Above an oven's insulated cavity, a floor is needed for the cooling equipment, which also ties front plate, rear plate and the two sides (548.8 mm apart) together. From the middle of its front edge, in mm across and back, it takes screws from above for a duct (±235, 36 and ±128, 296), a flue (77 and 169, 53), a blower of 0.7 kg (±80, 418) and a thermal switch (186 and 214, 256). Front plate screws enter at ±200 and side screws at 96.5 and 426.5 back, all 9 mm below the top; the rear plate's flange lies beneath at 446 to 462 back, with screws at (±230, 455). A 20 mm steam pipe rises at (123, 86) and a 35 mm lamp holder at (-148, 336).

The equipment is light, so stiffness and good screw holds settle this part. It is a 0.8 mm galvanised steel sheet, 548.8 x 464 mm, with 16 mm flanges folded down at the front and both sides. They stiffen the sheet and take the screws from front plate and sides. The rear has no flange: the sheet simply lies on the rear plate's own flange, and two 4.8 mm clearance holes let screws down into it.

Sixteen other holes are drawn to collars 2.1 mm long, since plain 0.8 mm sheet would give a 4.2 mm tapping screw less than one turn of thread.

The lamp holder's terminals pass through a 40 mm hole, which allows for the cavity's growth and for tolerances. The pipe's 23 mm hole does too: it leaves 1.5 mm all round, and at 250 °C the cavity's growth moves the pipe by up to 0.4 mm (150 mm x 0.000012 x 230 K), which leaves 1.1 mm for enamel and welding tolerances. A 21 mm hole would leave them only 0.1 mm. All holes are pierced with the blank in one stroke, before folding.

The model, in OpenSCAD:

```openscad
// Deck, drawn upside down: from the middle of its top face, x runs to the right, y to the front and z down.

$fn = 96;
eps = 0.01;

HANDS = [1, -1];
SHEET = 0.8;
FLANGE = 16;
// holes for 4.2 tapping screws
CLEAR = 4.8;
PILOT = 3.2;
COLLAR_H = 1.3;
FACE_Y = 44;
REAR_Y = 490;
BACK_Y = 567;
DECK_END = 508;
BODY_X = 274.4;
BODY_Y = (FACE_Y + BACK_Y) / 2;
DUCT_Y = 380;
MOUTH_X = 240;
THROAT_X = 102;
OUTLETS = [46, 123, 200];
OUTLET_W = 72;
FLUE_L = 106;
LAMP_X = -148;
LAMP_Y = 380;
LAMP_D = 35;
VENT_X = OUTLETS[1];
VENT_Y = 130;
VENT_D = 20;
DRUM_Y = 418;
DECK_Y = (FACE_Y + DECK_END) / 2;  // the oven's y at the middle of the deck
RIM = FLANGE - 7;
RELIEF = 2;

// Places on the right and their twins on the left.
function pair(points) = [for (s = HANDS, p = points) [s * p.x, p.y]];

// Places on the deck, whose y runs towards the front of the oven
OVER_REAR = pair([[230, DECK_Y - REAR_Y - RIM]]);
SIDE_HIGH = [for (s = HANDS) DECK_Y - BODY_Y - s * 165];
DUCT_SCREWS = pair([
    for (y = [80, 340])
        [THROAT_X + 10 + (MOUTH_X - THROAT_X) * (DUCT_Y - y) / (DUCT_Y - FACE_Y), DECK_Y - y]
]);
FLUE_SCREWS = [for (s = HANDS) [VENT_X + s * (OUTLET_W / 2 + 10), DECK_Y - FACE_Y - FLUE_L / 2]];
BLOWER_SCREWS = pair([[80, DECK_Y - DRUM_Y - 44]]);
SWITCH_SCREWS = [for (s = HANDS) [200 + s * 14, DECK_Y - 300]];

x1 = BODY_X - 2 * SHEET;
y0 = -(DECK_END - FACE_Y) / 2;
y1 = -y0 - 2 * SHEET;

// A bend of inside radius t and the straight after it, running towards -y.
module flange(length, t = SHEET) {
    step = 360 / $fn;
    rotate([90, 0, 0])
        linear_extrude(length)
            polygon([
                [-eps, 0],
                for (a = [0:step:90]) [2 * t * sin(a), 2 * t * (1 - cos(a))],
                [2 * t, FLANGE],
                [t, FLANGE],
                for (a = [90:-step:0]) [t * sin(a), t * (2 - cos(a))],
                [-eps, t]
            ]);
}

// Puts its children at every tapping screw, with z from the outer face inwards.
module at_screws() {
    // In the flanges
    for (p = pair([[200, RIM]]))
        translate([p.x, -y0, p.y]) rotate([90, 0, 0]) children();
    for (s = HANDS, y = SIDE_HIGH)
        translate([s * BODY_X, y, RIM]) rotate([0, -s * 90, 0]) children();
    // In the sheet
    for (p = concat(DUCT_SCREWS, FLUE_SCREWS, BLOWER_SCREWS, SWITCH_SCREWS))
        translate(p) children();
}

module collar() {
    translate([0, 0, SHEET / 2])
        cylinder(d = PILOT + SHEET, h = SHEET / 2 + COLLAR_H);
}

module pilot_hole() {
    translate([0, 0, -eps])
        cylinder(d = PILOT, h = SHEET + COLLAR_H + 2 * eps);
}

difference() {
    union() {
        // Sheet with flanges on the east, north and west
        translate([-x1, y0, 0])
            cube([2 * x1, y1 - y0, SHEET]);
        for (side = [0, 1])
            mirror([side, 0, 0])
                translate([x1, y1 - RELIEF, 0])
                    flange(y1 - y0 - 2 * RELIEF);
        translate([-x1 + RELIEF, y1, 0])
            rotate([0, 0, 90])
                flange(2 * (x1 - RELIEF));

        at_screws() collar();
    }

    at_screws() pilot_hole();

    // Plain holes through the sheet
    for (hole = [
        [OVER_REAR, CLEAR],
        [[[VENT_X, DECK_Y - VENT_Y]], VENT_D + 3],  // room for the cavity's growth and for tolerances
        [[[LAMP_X, DECK_Y - LAMP_Y]], LAMP_D + 5]
    ])
        for (p = hole[0])
            translate([p.x, p.y, -1])
                cylinder(d = hole[1], h = SHEET + 2);
}
```
